The top cover of a 50 mm water valve seals the body, houses the stem's packing and holds the stem's nut above it. Heights are from the joint face. The body offers an 80 mm bore 6 mm deep, an 86 x 105 mm gasket and four M14 studs on a 120 mm circle at 45° to the pipe. The stem is 21.9 mm thick; at full lift its 29 mm collar, a 45° cone with its apex at −5 mm, must stop and seal against the cover. The packing and its support ring stack 29 mm high under a gland with a 33.75 mm sleeve. The gland is 32 mm tall overall, 39 x 88 mm in plan, and drawn down by two M12 studs 62 mm apart; it must lift clear for repacking. The stem's nut is a bush with an M36 x 1.5 thread, 41 mm long below its flange at +121 mm, with a 32 mm neck to be locked. It pushes up with 11 kN. Test water reaches 2.1 MPa; 1,500 covers a year.

Box and bush must share an axis, so cover, yoke and boss are one piece of cast iron. The 34 mm box is bored through the boss, since an M36 x 1.5 thread leaves a 34.4 mm core. Both are cut in one chucking.

The mould parts in the plane of the yoke, and the arms draw from there. Each arm is a T: a 30 x 9 mm web with a 12 mm rib, 23 mm deep in all. Half of 11 kN on about 420 mm² gives 13 MPa of direct tension, to which bending adds. The window is 77 mm wide and ends at +80 mm, which lets the gland rise about 22 mm clear of the box.

The box floor lies at −12 mm and is 7 mm thick. Its 23 mm hole is countersunk at 45° below to meet the collar. Spot faces seat the four nuts. The gland's stud holes are blind, and an M6 hole in the boss takes a lock screw.

The part in CadQuery (millimetres):

```python
"""Bonnet."""

import math
import cadquery as cq

LENGTH = 220
BLEND, CORE_ROUND, EDGE = 5, 3, 2  # cast fillets and edges
DRAFT, SLOPE, STOCK = 2, 1 / 50, 2  # draft of short walls in degrees and of large faces; machining stock on iron
BREAK = 1
JOINT_D = 150
STUD_CIRCLE = 120
STUD_HOLE = 15.5
SPOT_D = 26  # spot faces under the nuts
SPIGOT_D, SPIGOT_H = 80, 6  # centres the bonnet in the neck
PLAY = 0.1
COVER_T, COVER_RIM, NUT_SEAT = 17.5, 15, 14.5
BOSS_D, BOSS_BOTTOM, BOSS_TOP = 48, 80, 121
WINDOW_R, WINDOW_Z, LEG_R, LEG_ANGLE = 38.5, 51, 300, 8  # inside of the arms: an arch on two flatter arcs
WEB_W, WEB_T, RIB_T, ARM_DEPTH, ARM_ROUND, FOOT_BLEND = 30, 9, 12, 23, 3, 4  # T-section of an arm
BOX_D, BOX_TOP, LUG_D = 46, 25, 26
BOX_BORE, BOX_FLOOR, BOX_BOTTOM = 34, -12, -19
STEM_HOLE, BACK_SEAT = 23, 2.5
GLAND_CENTRES = 62
GLAND_STUD_IN = 14
SMALL_D = 12
SMALL_PITCH = 1.75
SMALL_DRILL = 10.2
BUSH_D = 36
BUSH_NECK_L = 12
BUSH_RECESS_D = 36.2
LOCK_D = 6
LOCK_L = 8
LOCK_Z = BOSS_TOP - BUSH_NECK_L / 2
SPIGOT_R = (SPIGOT_D - PLAY) / 2
STUDS = cq.Workplane(origin=(0, 0, NUT_SEAT)).polarArray(STUD_CIRCLE / 2, 45, 360, 4, rotate=False)
LUGS = cq.Workplane(origin=(0, 0, BOX_TOP + EDGE)).rarray(1, GLAND_CENTRES, 1, 2)
BONNET_UNDER = [(BOX_D / 2 - EDGE, BOX_BOTTOM), (BOX_D / 2, BOX_BOTTOM + EDGE), (BOX_D / 2, -SPIGOT_H, CORE_ROUND),
                (SPIGOT_R - BREAK, -SPIGOT_H), (SPIGOT_R, BREAK - SPIGOT_H), (SPIGOT_R, 0)]
COVER_EDGE = [(JOINT_D / 2, COVER_RIM), (JOINT_D / 2 - BLEND, COVER_RIM + BLEND)]
BOSS_EDGE = [(JOINT_D / 2 - BLEND, BOSS_TOP - EDGE), (BOSS_D / 2 + BREAK, BOSS_TOP - EDGE), (BOSS_D / 2 - BREAK, BOSS_TOP)]
BOSS_BORES = [(BUSH_RECESS_D / 2, BOSS_TOP), (BUSH_RECESS_D / 2, BOSS_TOP - BUSH_NECK_L), (BUSH_D / 2, BOSS_TOP - BUSH_NECK_L),
              (BUSH_D / 2, BOSS_BOTTOM - BREAK)]  # M36 x 1.5
BOX_BORES = [(BOX_BORE / 2 + BREAK, BOX_TOP + BREAK), (BOX_BORE / 2, BOX_TOP - BREAK), (BOX_BORE / 2, BOX_FLOOR)]  # with a lead-in for the packing
BACK_SEAT_BORE = [(STEM_HOLE / 2, BOX_FLOOR), (STEM_HOLE / 2, BOX_BOTTOM + BACK_SEAT), (STEM_HOLE / 2 + BACK_SEAT, BOX_BOTTOM)]


def outline(points):
    """A face through the points; a third number rounds that corner."""
    corners = [p[:2] for p in points]
    sketch = cq.Sketch().polygon([*corners, corners[0]])
    for u, v, radius in (p for p in points if len(p) == 3):
        sketch = sketch.reset().vertices(cq.selectors.NearestToPointSelector((u, v, 0))).fillet(radius)
    return sketch.reset()


def turned(points):
    """The outline turned about z."""
    return cq.Workplane("XZ").placeSketch(outline(points)).revolve(360, (0, 0, 0), (0, 1, 0))


def seams(body, *parts):
    """The edges along which the parts meet: those that lie on no edge of a part."""
    old = cq.Compound.makeCompound([e for part in parts for e in part.edges().vals()])

    def is_new(edge):
        points = [edge.positionAt(t).toTuple() for t in (0.3, 0.6)]
        return any(old.distance(cq.Vertex.makeVertex(*p)) > 1e-3 for p in points)

    return body.edges().filter(is_new)


def blend(body, part, radius):
    """Joins a part to the body with a fillet all along the seam."""
    return seams(body.union(part), body, part).fillet(radius)


def oval(width):
    """Outline of the gland and of the stuffing box under it."""
    end = GLAND_CENTRES / 2
    way = math.asin((width - LUG_D) / GLAND_CENTRES)
    ax, ay = width / 2 * math.cos(way), width / 2 * math.sin(way)
    bx, by = LUG_D / 2 * math.cos(way), end + LUG_D / 2 * math.sin(way)
    return (
        cq.Workplane()
        .moveTo(ax, ay)
        .lineTo(bx, by)
        .threePointArc((0, end + LUG_D / 2), (-bx, by))
        .lineTo(-ax, ay)
        .threePointArc((-width / 2, 0), (-ax, -ay))
        .lineTo(-bx, -by)
        .threePointArc((0, -end - LUG_D / 2), (bx, -by))
        .lineTo(ax, -ay)
        .threePointArc((width / 2, 0), (ax, ay))
        .close()
    )


def cast_disc(d, low, high):
    """A round cast flange about z, between two heights at the parting y = 0; its faces are drafted from there."""
    fall = d * SLOPE
    section = [(-d, low + fall), (0, low), (d, low + fall), (d, high - fall), (0, high), (-d, high - fall)]
    faces = cq.Workplane("YZ", origin=(-d, 0, 0)).polyline(section).close().extrude(2 * d)
    return cq.Workplane().cylinder(3 * LENGTH, d / 2).rotate((0, 0, 0), (0, 0, 1), 90).intersect(faces)


def arm_window():
    """The opening between the arms, drafted both ways from the parting."""
    corner = math.sqrt(WINDOW_R**2 - (BOSS_BOTTOM - WINDOW_Z) ** 2)
    foot = math.sqrt(LEG_R**2 - WINDOW_Z**2) - LEG_R + WINDOW_R
    lean = math.asin(WINDOW_Z / LEG_R) / 2
    rise = math.asin((BOSS_BOTTOM - WINDOW_Z) / WINDOW_R) / 2
    leg_x, leg_z = WINDOW_R - LEG_R + LEG_R * math.cos(lean), WINDOW_Z - LEG_R * math.sin(lean)
    arch_x, arch_z = WINDOW_R * math.cos(rise), WINDOW_Z + WINDOW_R * math.sin(rise)
    wire = (
        cq.Workplane()
        .moveTo(-foot, 0)
        .lineTo(foot, 0)
        .threePointArc((leg_x, leg_z), (WINDOW_R, WINDOW_Z))
        .threePointArc((arch_x, arch_z), (corner, BOSS_BOTTOM))
        .lineTo(-corner, BOSS_BOTTOM)
        .threePointArc((-arch_x, arch_z), (-WINDOW_R, WINDOW_Z))
        .threePointArc((-leg_x, leg_z), (-foot, 0))
        .close()
        .val()
    )
    window = cq.Sketch().face(wire).vertices(">Y").fillet(BLEND).reset()
    half = cq.Workplane("XZ").placeSketch(window).extrude(BOSS_D, taper=-DRAFT)
    return half.union(half.mirror("XZ"))


def bonnet_casting():
    """Two arms of T-section, the boss, the cover and the stuffing box, with their machining stock."""
    rib, web, bevel = RIB_T / 2, WEB_W / 2, WEB_W * SLOPE
    half = [(-WEB_T + EDGE, web, ARM_ROUND), (WEB_T - bevel, web, ARM_ROUND), (WEB_T, rib, BLEND), (ARM_DEPTH - bevel, rib, ARM_ROUND + 1)]
    profile = outline([*half, (ARM_DEPTH, 0, RIB_T), *[(u, -v, r) for u, v, r in half[::-1]]])
    section = cq.Workplane(origin=(WINDOW_R, 0, WINDOW_Z)).placeSketch(profile)
    leg = section.revolve(LEG_ANGLE, (-LEG_R, 0, 0), (-LEG_R, 1, 0))
    arch = section.revolve(180, (-WINDOW_R, 0, 0), (-WINDOW_R, -1, 0))
    arms = leg.union(leg.mirror("YZ")).union(arch)
    top = blend(arms, cast_disc(BOSS_D, WINDOW_Z, BOSS_TOP + STOCK + BOSS_D * SLOPE / 2), ARM_ROUND)

    window = arm_window()
    top = (
        seams(top.cut(window), top, window)
        .filter(lambda e: COVER_T <= e.Center().z <= BOSS_TOP)
        .fillet(EDGE)
    )
    top = blend(top, cast_disc(JOINT_D + 2 * STOCK, -2 * STOCK, COVER_T), FOOT_BLEND)
    return blend(top, stuffing_box(), ARM_ROUND)


def stuffing_box():
    """The oval pad on the cover; its top falls away from the parting."""
    roof = [(-BOX_D, 0), (BOX_D, 0), (BOX_D, BOX_TOP - BOX_D * SLOPE / 2), (0, BOX_TOP + BOX_D * SLOPE, BOX_D), (-BOX_D, BOX_TOP - BOX_D * SLOPE / 2)]
    under_roof = cq.Workplane("YZ", origin=(-BOX_D, 0, 0)).placeSketch(outline(roof)).extrude(2 * BOX_D)
    return (
        oval(BOX_D)
        .extrude(2 * BOX_TOP)
        .intersect(under_roof)
        .edges("not |X")
        .filter(lambda e: BOX_TOP - EDGE <= e.Center().z <= BOX_TOP + EDGE)
        .fillet(EDGE)
    )


bonnet = (
    bonnet_casting()
    .intersect(turned([(0, 0), (JOINT_D / 2, 0), *COVER_EDGE, *BOSS_EDGE, (0, BOSS_TOP)]))
    .union(turned([(0, BOX_BOTTOM), *BONNET_UNDER, (0, 0)]))
    .cut(turned([(0, BOSS_TOP), *BOSS_BORES, *BOX_BORES, *BACK_SEAT_BORE, (0, BOX_BOTTOM)]))
    .cut(STUDS.circle(SPOT_D / 2).extrude(COVER_T))
    .cut(STUDS.circle(STUD_HOLE / 2).extrude(-NUT_SEAT))
    .cut(LUGS.circle(SMALL_D / 2).extrude(-(EDGE + GLAND_STUD_IN + 1.5 * SMALL_PITCH)))  # M12
    .cut(LUGS.circle(SMALL_DRILL / 2).extrude(-(EDGE + GLAND_STUD_IN + 3 * SMALL_PITCH)))
    .cut(cq.Workplane("XZ", origin=(0, BOSS_D / 2, LOCK_Z)).circle(LOCK_D / 2).extrude(LOCK_L))  # M6
)

result = bonnet
```
